Needed: 150,000 covers a year for the speed controller on a car's radiator fan. Datum: the centre of the heat sink's sealing face, z toward the plugs, in mm.

- Sink: four posts at (±46, ±21), top at z 8, tapped M3; a fence 84 x 60 inside, 7 high.
- Seal: 4 thick frame, 75 x 51 inside and 83 x 59 outside, to be squeezed to 3.1.
- Board: 72 x 48, z 3.5 to 5.1, with 3.2 holes at (±31, ±19). The cover carries it and backs it against a soft thermal pad.
- Five brass tabs, 6.3 x 0.8, at y 15 and x -22, -13, 6, 15, 24. They run from the board to z 29, with a 2 mm hole at z 15.5.
- Plugs: two-pole 17.9 x 11.2 and three-pole 26.9 x 11.2, ending at z 20, each with a ring seal, a keyway 2.2 wide on the -y side (x -17.5 and 10.5) and a latch that hooks at z 26 on the +y side. A reversed plug must not touch the tabs.
- Air from -40 to 105 °C and splash; the box must breathe.

Live tabs, a hot box and plug seals ask for a stiff, insulating plastic that keeps its size: PBT-GF30. It is injection moulded round the five tabs, and the plugs' seals keep water from the fine gaps that may stay beside them. Sheaths below the roof fill the tabs' anchor holes.

The box is 81 x 57 mm with 2 mm walls, and its rim stands at z 3.1. Four lugs seat on the sink's posts, so they set the seal's squeeze and not the screws' torque.

Both sockets open along the mould's pull, 17 mm deep, with chamfered mouths for the plug seals. Each has a key rib 10 mm high beside 9 mm tabs, so a reversed plug stops 1 mm short. Only the latch catches need a slide.

Inside, four bosses take the board's screws, and two posts back the board against the pad. A 2.5 mm hole in the roof lets the box breathe; its flat surround takes a stick-on membrane.

CAD program (CadQuery, mm):

```python
"""Controller cover."""

import math

import cadquery as cq

BOARD, BOARD_Z = (72, 48, 1.6), 3.5
BOARD_SCREWS = [(x, y) for x in (-31, 31) for y in (-19, 19)]
BOARD_POSTS = [(-29, 9), (9, -0.5)]
COVER_SCREWS = [(x, y) for x in (-46, 46) for y in (-21, 21)]
LUG_Z = 8
LUG_T = 3
COVER = (81, 57)
COVER_WALL = 2
ROOF_Z = 18
GASKET_GAP = 3.1
BREATHER_AT = (24, -7)
BREATHER_D = 2.5
TAB_WIDE = 6.3
TAB_T = 0.8
TAB_L = 9
LEG_PITCH = 5
LEG_W = 1.2
TAB_BEVEL, ANCHOR_Z, ANCHOR_D, SHEATH_Z = (1, 0.2), ROOF_Z - 2.5, 2, ROOF_Z - 5  # the cover is moulded round each tab and through its anchor hole
POLE_PITCH, SOCKET_Y, SOCKET_W, SOCKET_H, SOCKET_WALL = 9, 15, 12, 17, 1.6
SOCKETS = ((-17.5, 2), (15, 3))  # x and poles: the motor's; battery, ground and command, which the car's plug seals
TERMINALS = [(x + (i - (n - 1) / 2) * POLE_PITCH, SOCKET_Y) for x, n in SOCKETS for i in range(n)]
SOCKET_Z = ROOF_Z + COVER_WALL
CATCH_W, CATCH_Z, CATCH = 5, SOCKET_Z + 6, 1
KEY_W, KEY_DEPTH, KEY_H = 1.6, 1.4, TAB_L + 1  # a rib in each socket stops a reversed plug short of the tabs


def drafted(sketch, z0, z1, draft, blend=0):
    """Extrudes the sketch from z0 to z1, narrowing by the draft; the blend rounds its far edges."""
    feature = cq.Workplane("XY").placeSketch(sketch).extrude(abs(z1 - z0), taper=draft)
    if blend:
        feature = feature.edges(">Z").fillet(blend)
    if z1 < z0:
        feature = feature.mirror("XY")
    return feature.translate((0, 0, z0))


def outline(*corners):
    """A polygon of (x, y) or (x, y, radius) corners."""
    points = [c[:2] for c in corners]
    shape = cq.Sketch().polygon(points + points[:1])
    for x, y, radius in (c for c in corners if len(c) == 3):
        shape = shape.vertices(cq.selectors.NearestToPointSelector((x, y, 0))).fillet(radius).reset()
    return shape


def patch(length, width, radius, places=((0, 0),)):
    """A rounded rectangle centred on each place."""
    return cq.Sketch().push(list(places)).rect(length, width).reset().vertices().fillet(radius).reset()


def discs(places, diameter):
    return cq.Sketch().push(list(places)).circle(diameter / 2).reset()


TERMINAL_Z = BOARD_Z + BOARD[2]
TERMINAL_L = SOCKET_Z + TAB_L - TERMINAL_Z
TERMINAL_SIDE = [(LEG_PITCH / 2 - LEG_W / 2, 0), (LEG_PITCH / 2 - LEG_W / 2, -2.8), (LEG_PITCH / 2 + LEG_W / 2, -2.8), (LEG_PITCH / 2 + LEG_W / 2, 0),
                 (4.3, 0, 0.4), (4.3, ROOF_Z - TERMINAL_Z - 0.3, 0.4), (TAB_WIDE / 2, ROOF_Z - TERMINAL_Z - 0.3, 0.4), (TAB_WIDE / 2, TERMINAL_L - 1.2), (TAB_WIDE / 2 - 1, TERMINAL_L)]
TERMINAL = TERMINAL_SIDE + [(-x, *rest) for x, *rest in reversed(TERMINAL_SIDE)]
TERMINAL_HOLES = ((TERMINAL_L - 4, 1.7), (ANCHOR_Z - TERMINAL_Z, ANCHOR_D))  # y and diameter: the plug's detent, the anchor


def make_terminal():
    profile = outline(*TERMINAL)
    for y, diameter in TERMINAL_HOLES:
        profile = profile.push([(0, y)]).circle(diameter / 2, mode="s").reset()
    run, depth = TAB_BEVEL
    bevels = (  # bevels that find the plug's receptacle
        cq.Workplane("XZ")
        .polyline([(0, TERMINAL_L - run), (0, TERMINAL_L), (depth, TERMINAL_L)]).close()
        .polyline([(TAB_T, TERMINAL_L - run), (TAB_T - depth, TERMINAL_L), (TAB_T, TERMINAL_L)]).close()
        .extrude(TAB_WIDE, both=True)
    )
    return cq.Workplane("YZ").placeSketch(profile).extrude(TAB_T).cut(bevels)


def make_cover():
    length, width = COVER
    cover = drafted(patch(length, width, 4.5), GASKET_GAP, SOCKET_Z, 1, blend=2.5)

    # the lugs seat on the sink's posts and set the gasket's squeeze
    lugs = (
        cq.Sketch()
        .push([(x * 0.92, y) for x, y in COVER_SCREWS])
        .slot(2 * 0.08 * COVER_SCREWS[-1][0], 8)
        .reset()
        .push(COVER_SCREWS)
        .circle(3.4 / 2, mode="s")
        .reset()
    )
    cover = cover.union(drafted(lugs, LUG_Z, LUG_Z + LUG_T, 0))

    # pads under the lugs, drafted toward the rim
    pads = cq.Sketch().push([(math.copysign(length / 2 - 0.4, x), y) for x, y in COVER_SCREWS]).rect(2, 7.6).reset()
    cover = cover.union(drafted(pads, LUG_Z, GASKET_GAP, 2))

    for x, poles in SOCKETS:
        at = [(x, SOCKET_Y)]
        shroud = patch(poles * POLE_PITCH + 2 * SOCKET_WALL + 1, SOCKET_W + 2 * SOCKET_WALL + 0.3, 4, at)
        cover = cover.union(drafted(shroud, SOCKET_Z - 1, SOCKET_Z + SOCKET_H, 0.6))
        bore = patch(poles * POLE_PITCH + 0.7, SOCKET_W, 2.4, at)
        cover = cover.cut(drafted(bore, SOCKET_Z + SOCKET_H, SOCKET_Z, 0.6))

        key = x - (poles - 2) * POLE_PITCH / 2  # between the first two tabs
        key_y = SOCKET_Y - SOCKET_W / 2 + (KEY_DEPTH - 0.8) / 2
        rib = patch(KEY_W, KEY_DEPTH + 0.8, 0.5, [(key, key_y)])
        cover = cover.union(drafted(rib, SOCKET_Z, SOCKET_Z + KEY_H, 1))

        # catch for the plug's latch
        y = SOCKET_Y + SOCKET_W / 2 + SOCKET_WALL
        catch = (
            cq.Workplane("YZ", origin=(x - CATCH_W / 2, 0, 0))
            .polyline([(y - 1, CATCH_Z), (y + CATCH, CATCH_Z), (y + CATCH, CATCH_Z + 1), (y - 0.5, CATCH_Z + 4), (y - 1, CATCH_Z + 4)])
            .close()
            .extrude(CATCH_W)
        )
        cover = cover.union(catch)

    mouths = [edge for rim in cover.faces(">Z").vals() for edge in rim.innerWires()[0].Edges()]
    cover = cover.newObject(mouths).chamfer(0.6)  # lead-in for the plugs' seals

    cavity = patch(length - 2 * COVER_WALL, width - 2 * COVER_WALL, 2.5)
    cover = cover.cut(drafted(cavity, GASKET_GAP, ROOF_Z, 1, blend=0.8))

    sheaths = patch(TAB_T + 2.6, TAB_WIDE + 5, 1, TERMINALS)
    cover = cover.union(drafted(sheaths, ROOF_Z, SHEATH_Z, 1))
    terminal = make_terminal()
    for x, y in TERMINALS:
        cover = cover.cut(terminal.translate((x - TAB_T / 2, y, TERMINAL_Z)))

    # bosses for the board, and posts that back it against the thermal pad
    cover = cover.union(drafted(discs(BOARD_SCREWS, 6.5), ROOF_Z, TERMINAL_Z, 1))
    cover = cover.union(drafted(discs(BOARD_POSTS, 3.2), ROOF_Z, TERMINAL_Z, 1))
    cover = cover.cut(drafted(discs(BOARD_SCREWS, 2.4), TERMINAL_Z, ROOF_Z - 1, 0.5))
    return cover.cut(drafted(discs([BREATHER_AT], BREATHER_D), SOCKET_Z, ROOF_Z, 1))


result = make_cover()
```
